- Houses the two bearings of a steered front fork on a delivery robot.
- Heights are from the underside of the lower bearing, on the steering axis.
- Bearings: 17 x 30 x 10 mm, at 0 to 10 and 97 to 107. A 17 mm stem runs through.
- Behind it stands a 12 mm steel fin that carries the suspension. Its edge runs 12 mm behind the axis from 28 to 79; below 18 and above 89 it keeps 19 mm away.
- The turning steering arm passes 3 mm below the datum.
- Worst load: 0.7 kN rearward at the wheel's centre, 141 mm below the datum.
- Outdoors, 100 a year.

The push loads the lower bearing with 0.7 x 243 / 97 = 1.75 kN and the upper with 1.05 kN. The bearings need 30 mm seats, but between them only the stem has to pass. So I turn a waisted tube from S355 bar: 35 mm bells at the ends, a 24 mm waist, and an 18 mm bore.

The waist meets the fin's edge, and the weld stays there, 18 mm from either seat, which keeps most of its heat and pull away from the bearings. From the lower bearing's middle to the weld is 23 mm, so the waist bends with 40 N m, or about 43 MPa.

Each seat is 11 mm deep, so the bearing lies 1 mm inside the end, and the tube still clears the steering arm by 2 mm. Behind each seat a 26 mm relief keeps the shoulder off the inner ring. Cones lead from bell to waist instead of sharp steps.

The model, in FreeCAD:

```python
"""Head tube. z = 0 is its lower end, 1 mm below the underside of the lower bearing."""

import FreeCAD as App
import Part
from FreeCAD import Vector

SEAT = {"6001": 27.98, "6004": 41.98, "6005": 46.98, "6201": 31.98, "3903": 29.98, "GE12": 21.98, "HK1010": 13.96}
HEAD_Z, HEAD_TOP, HEAD_D, BELL_D = 253, 362, 24, 35


def turned(profile):
    """A half section of corners (radius, z) revolved about z."""
    points = [Vector(r, 0, z) for r, z in profile]
    face = Part.Face(Part.makePolygon(points + points[:1]))
    return face.revolve(Vector(0, 0, 0), Vector(0, 0, 1), 360)


def head_tube_section():
    bell, waist, seat, length = BELL_D / 2, HEAD_D / 2, SEAT["3903"] / 2, HEAD_TOP - HEAD_Z
    half = [(9, 12.5), (13, 12.5), (13, 11), (seat, 11), (seat, 0.5), (seat + 0.5, 0), (bell - 0.5, 0), (bell, 0.5), (bell, 13), (waist, 22)]
    return half + [(r, length - z) for r, z in reversed(half)]


result = turned(head_tube_section())
Part.show(result)
```
